The electronics of a survey drone lie under an opening in its curved back, 122 mm wide and 190 mm long with 10 mm corners, and this hatch closes it flush and carries the satellite antenna with a free view of the sky. A 3 mm ledge runs round the opening 1.1 mm below the outer skin, with M3 threads 48 mm to each side of the middle at 9 mm from the front edge, and one on the middle line at 7 mm from the rear edge. The antenna is 58 mm across and 17 mm high, has two M3 threads 36 mm apart and an 8 mm connector under its middle, and sits 64 mm behind the front edge; cables allow 25 mm of depth below the skin there, the air passes at up to 25 m/s, and 100 hatches are needed a year.

A flush cover and a recessed antenna seat in one piece call for a curved sheet with a cup in it. That is easy to print in PA12 powder and awkward to form from sheet. Nylon also lets radio signals through, which carbon laminate would not. It is painted afterwards.

The cover is 1.1 mm thick, the depth of the ledge, so it lies flush. A gap of 0.4 mm all round allows for the print's tolerance and the paint.

The cup has a 59 mm bore for the 58 mm antenna and a 3 mm floor. It sinks the antenna until only about 6 mm stands in the airflow, while the floor stays within the depth that the cables leave. A 12 mm hole passes the connector, and two 3.4 mm holes take the antenna's screws from below. Three 3.8 mm holes, square to the curved skin, take the hatch's own screws.

The part in CadQuery (millimetres):

```python
"""Rear hatch. Lies flush in the skin, and carries the antenna in a cup.

x runs to the right from the aircraft's middle, y forward, and z up from its chord plane. The opening's rear edge lies at y = 108, its front edge at y = 298.
"""

import math
import cadquery as cq

BACK_SKIN = 0.72
NOSE_LEAN = 0.02  # draft at the leading edge
BODY_ROWS = [(0, 670, 10, 75, 41), (25, 659, 10, 72, 40), (50, 633, 11, 63, 37), (75, 602, 13, 53, 34), (100, 568, 17, 46, 30), (150, 510, 28, 35, 24), (200, 469, 36, 28, 21), (225, 454, 38, 26, 20), (250, 440, 39, 24, 19)]
SPINE_HALF = 29  # the spine that runs into the motor pod
HATCH_R = (10, 26)
HATCH_GAP = 0.4
HATCH_HOLE = 3.8
REAR_HATCH_Y, REAR_HATCH_HALF, REAR_HATCH_T, REAR_SCREWS = (108, 298), 61, 1.1, [(48, 289), (-48, 289), (0, 115)]  # over the boards, the fuses and the motor's plugs
ANTENNA_Y = 234
ANTENNA_D = 58
ANTENNA_Z = 42
ANTENNA_HOLES = 36
MOTOR_Z = 27
POD_D = 50
CLEAR = {2: 2.4, 3: 3.4, 4: 4.5, 5: 5.5, 6: 6.6, 8: 9}


def grown(limits, by):
    return limits[0] - by, limits[1] + by


def blend(rows, x):
    """The row at station x, on curves that pass through the rows and never overshoot them."""
    rates = [[(v - u) / (b[0] - a[0]) for u, v in zip(a, b)] for a, b in zip(rows, rows[1:])]
    slopes = [rates[0], *([2 * p * q / (p + q) if p * q > 0 else 0 for p, q in zip(a, b)] for a, b in zip(rates, rates[1:])), rates[-1]]
    k = min(max(sum(row[0] <= x for row in rows), 1), len(rows) - 1) - 1
    h = rows[k + 1][0] - rows[k][0]
    t = (x - rows[k][0]) / h
    return [(1 + 2 * t) * (1 - t) ** 2 * a + t * (1 - t) ** 2 * h * p + t * t * (3 - 2 * t) * b + t * t * (t - 1) * h * q for a, b, p, q in zip(rows[k], rows[k + 1], slopes[k], slopes[k + 1])][1:]


def foil(row, u):
    """A point (y, z) on the upper side of a four-digit wing section; u runs from 0 at the nose to 1 at the tail."""
    nose, tail, up, _ = row
    fullness = 2.969 * u - 1.26 * u**2 - 3.516 * u**4 + 2.843 * u**6 - 1.036 * u**8
    return nose - (nose - tail) * (u * u + NOSE_LEAN * u) / (1 + NOSE_LEAN), up * fullness


def body_row(x):
    return blend([(-BODY_ROWS[1][0], *BODY_ROWS[1][1:]), *BODY_ROWS], abs(x))


def body_point(x, u):
    y, z = foil(body_row(x), u)
    if u > 0.5:  # the spine keeps the pod's height where the section falls away
        lack = MOTOR_Z + POD_D / 2 - foil(body_row(0), u)[1]
        z += 3 * math.log1p(math.exp(lack / 3)) * math.exp(-abs(x / SPINE_HALF) ** 3)
    return cq.Vector(x, y, z)


def normal(x, u):
    along = body_point(x, u + 0.001) - body_point(x, u - 0.001)
    across = body_point(x + 0.5, u) - body_point(x - 0.5, u)
    return along.cross(across).normalized()


def share(x, y):
    nose, tail = body_row(x)[:2]
    return math.sqrt(NOSE_LEAN**2 / 4 + max(nose - y, 0) / (nose - tail) * (1 + NOSE_LEAN)) - NOSE_LEAN / 2


def height(x, y, out=0):
    """The level of the skin's inside over (x, y), or of a face that lies further out."""
    u = share(x, y)
    return body_point(x, u).z + out / normal(x, u).z


def between(first, second):
    return cq.Wire.assembleEdges([
        first,
        cq.Edge.makeLine(first.endPoint(), second.endPoint()),
        second,
        cq.Edge.makeLine(second.startPoint(), first.startPoint()),
    ])


def layer(xs, ys, out, other=None):
    """A patch that follows the skin: between two offsets from its inside, or all that lies inward of the one."""
    def line(x, offset):
        levels = [ys[0] + (ys[1] - ys[0]) * k / 10 for k in range(11)]
        return cq.Edge.makeSpline([cq.Vector(x, y, height(x, y, offset)) for y in levels], parameters=list(range(11)))

    def far(x):
        return cq.Edge.makeLine(cq.Vector(x, ys[0], -100), cq.Vector(x, ys[1], -100))

    count = math.ceil((xs[1] - xs[0]) / 5)
    stations = [xs[0] + (xs[1] - xs[0]) * k / count for k in range(count + 1)]
    return cq.Solid.makeLoft([between(line(x, out), far(x) if other is None else line(x, other)) for x in stations])


span = (-70, 70), grown(REAR_HATCH_Y, 14)

cup = (
    cq.Workplane("XY", origin=(0, ANTENNA_Y, ANTENNA_Z - 3))
    .circle((ANTENNA_D + 5) / 2)
    .extrude(80 - (ANTENNA_Z - 3))
    .intersect(cq.Workplane(obj=layer(*span, 0.2)))
)

hatch = (
    cq.Workplane("XY", origin=(0, sum(REAR_HATCH_Y) / 2, 0))
    .rect(2 * (REAR_HATCH_HALF - HATCH_GAP), REAR_HATCH_Y[1] - REAR_HATCH_Y[0] - 2 * HATCH_GAP)
    .extrude(100)
    .edges("|Z")
    .fillet(HATCH_R[0] - HATCH_GAP)
    .intersect(cq.Workplane(obj=layer(*span, BACK_SKIN, BACK_SKIN - REAR_HATCH_T)))
    .union(cup)
)

antenna = (
    cq.Workplane("XY", origin=(0, ANTENNA_Y, ANTENNA_Z))
    .circle((ANTENNA_D + 1) / 2)
    .extrude(80 - ANTENNA_Z)
)
antenna_holes = (
    cq.Workplane("XY", origin=(0, ANTENNA_Y, 0))
    .circle(12 / 2)
    .pushPoints([(ANTENNA_HOLES / 2, 0), (-ANTENNA_HOLES / 2, 0)])
    .circle(CLEAR[3] / 2)
    .extrude(ANTENNA_Z)
)
hatch = hatch.cut(antenna).cut(antenna_holes)

# The screws' places, square to the skin's inside
for x, y in REAR_SCREWS:
    u = share(x, y)
    place = cq.Plane(origin=body_point(x, u), normal=normal(x, u))
    hatch = hatch.cut(cq.Workplane(place).circle(HATCH_HOLE / 2).extrude(3, both=True))

result = hatch
```
